A small gear train turns each side brush of a robot vacuum. This part closes its case and carries the motor. Datum: motor axis at the motor's mounting face, x toward the output, z into the case, mm.

- Motor: 24.4 across, 2 mm shaft, boss 6.4, two M2 threads 17 apart across the train.
- Two fixed 2 mm gear pins at x 12.9 and 28.2 end at z 1 and need support here.
- The output spindle's 6 mm stub, at x 45.3, ends at z 0.3 and turns.
- Gears start at z 2.7.
- The case's outline wraps radii of 14.3 at the motor and 16.7 at the output. Its rim is at z 5, with a tongue set in 1.1 that reaches z 3.9.
- The case has screw ways at (8, ±17.8) and (36, -19.3) for 2.9 mm screws.

Peak output torque is 0.12 N m, on a last gear of 13.5 radius. Grease must stay in and dust out. Quantity: 100,000 a year.

The shaft distances set how well the gears mesh, so motor, pins and spindle all locate in one stiff moulding of PA6-GF30.

The face is 2.3 mm thick and the cover 5 deep, or 6 with the cap over the stub. Bosses round the pins and the stub rise to 2.6, which leaves 0.1 to the gears. The pins enter 2.04 mm seats with chamfered mouths, since the cover has to find both pins and the spindle at once.

The stub turns in a plain 6.2 bore. The last mesh, at a pressure angle of 20 degrees, puts 0.12 / 0.0135 / cos 20 = 9.5 N on it. Between the chamfers of stub and bore 1.5 mm bears, so that is 9.5 / (6 x 1.5) = 1.1 MPa even if the bore took it all. A separate bush isn't needed.

A bore right through the face would leave 0.1 all round the stub, where grease could creep out and dust get in. So the bore is closed on the outside by a cap 9 across and 1 thick, from z 0 to z -1, which leaves 0.3 to the stub's end.

A rebate 1.2 deep takes the case's tongue, so the joint is lapped and grease has no straight way out there. Three ears, 2.4 thick, let the case's screws clamp the cover as well.

The model, in CadQuery:

```python
"""Side gear cover."""

import math
import cadquery as cq

DRAFT = 0.6
THIN = 2
CLEAR = 3.2
RUNNING = 0.2
LEAD = 0.3
MODULE = 0.6
PINION_TEETH = 12
SIDE_STAGES = [(10, 33), (PINION_TEETH, 39), (PINION_TEETH, 45)]  # 40:1
GEAR_Z = 2.7
GEAR_PIN = 2
PIN_END = 1
PIN_SEAT = GEAR_PIN + 0.04  # in a cover: the round seat of a pin
CASE_R = 14.3
CASE_END_R = 16.7
CASE_SPLIT = 5
CASE_WALL = 2.3
STUB_D = 6
MOTOR_310 = (24.4, 18.3, 6.4, 2, 12, 2, 17)


def gear_axes(stages):
    """Distance of each shaft of a straight train from the motor."""
    return [sum(MODULE * (a + b) / 2 for a, b in stages[:k]) for k in range(len(stages) + 1)]


def polar(r, angle, centre=(0, 0)):
    return centre[0] + r * math.cos(math.radians(angle)), centre[1] + r * math.sin(math.radians(angle))


SIDE_AXES = gear_axes(SIDE_STAGES)
SIDE_EARS = [(8, -17.8), (8, 17.8), (36, -19.3)]
FOOT_T = 2.4


def discs(d, points, z0, z1, draft=DRAFT):
    """Discs extruded from z0 to z1, narrowing by the draft on their way."""
    return cq.Workplane("XY", origin=(0, 0, z0)).pushPoints(points).circle(d / 2).extrude(z1 - z0, taper=draft)


def lead_in(d, points, mouth):
    """Cutter that chamfers the mouth of a bore that runs down from it."""
    return discs(d + 2 * LEAD, points, mouth, mouth - LEAD * 1.8, 30)


def case_prism(z0, z1, inset=0):
    """The outline that wraps both ends of the case, extruded from z0 to z1 with draft."""
    end = (SIDE_AXES[-1], 0)
    angle = math.degrees(math.acos((CASE_R - CASE_END_R) / end[0]))
    r, end_r = CASE_R - inset, CASE_END_R - inset
    return (
        cq.Workplane("XY", origin=(0, 0, z0))
        .moveTo(*polar(r, angle))
        .threePointArc((-r, 0), polar(r, -angle))
        .lineTo(*polar(end_r, -angle, end))
        .threePointArc((end[0] + end_r, 0), polar(end_r, angle, end))
        .close()
        .extrude(z1 - z0, taper=DRAFT)
    )


pins = [(x, 0) for x in SIDE_AXES[1:-1]]
stub = [(SIDE_AXES[-1], 0)]
motor_screws = [(0, -MOTOR_310[6] / 2), (0, MOTOR_310[6] / 2)]
post_top = GEAR_Z - 0.1

# The half that carries the motor, with the rebate of the lapped joint.
cover = (
    case_prism(CASE_SPLIT, 0)
    .union(discs(7.2, SIDE_EARS, CASE_SPLIT, CASE_SPLIT - FOOT_T))
    .cut(discs(CLEAR, SIDE_EARS, CASE_SPLIT - FOOT_T, CASE_SPLIT, 0))
    .cut(case_prism(CASE_SPLIT, CASE_WALL, THIN))
    .cut(case_prism(CASE_SPLIT, CASE_SPLIT - 1.2, 1))
)

# seats of the gear pins
cover = (
    cover.union(discs(5, pins, CASE_WALL, post_top))
    .cut(discs(PIN_SEAT, pins, PIN_END - 0.1, GEAR_Z, 0))
    .cut(lead_in(PIN_SEAT, pins, post_top))
)

# bore of the stub
cover = (
    cover.union(discs(9, stub, CASE_WALL, post_top))
    .cut(discs(STUB_D + RUNNING, stub, 0, GEAR_Z, 0))
    .cut(lead_in(STUB_D + RUNNING, stub, post_top))
)

# motor holes
cover = (
    cover.cut(discs(MOTOR_310[2] + 0.1, [(0, 0)], 0, CASE_WALL, 0))
    .cut(discs(MOTOR_310[5] + 0.2, motor_screws, 0, CASE_WALL, 0))
)

cover = cover.union(discs(9, stub, 0, -1))  # cap that closes the stub's bore to grease and dust

result = cover
```
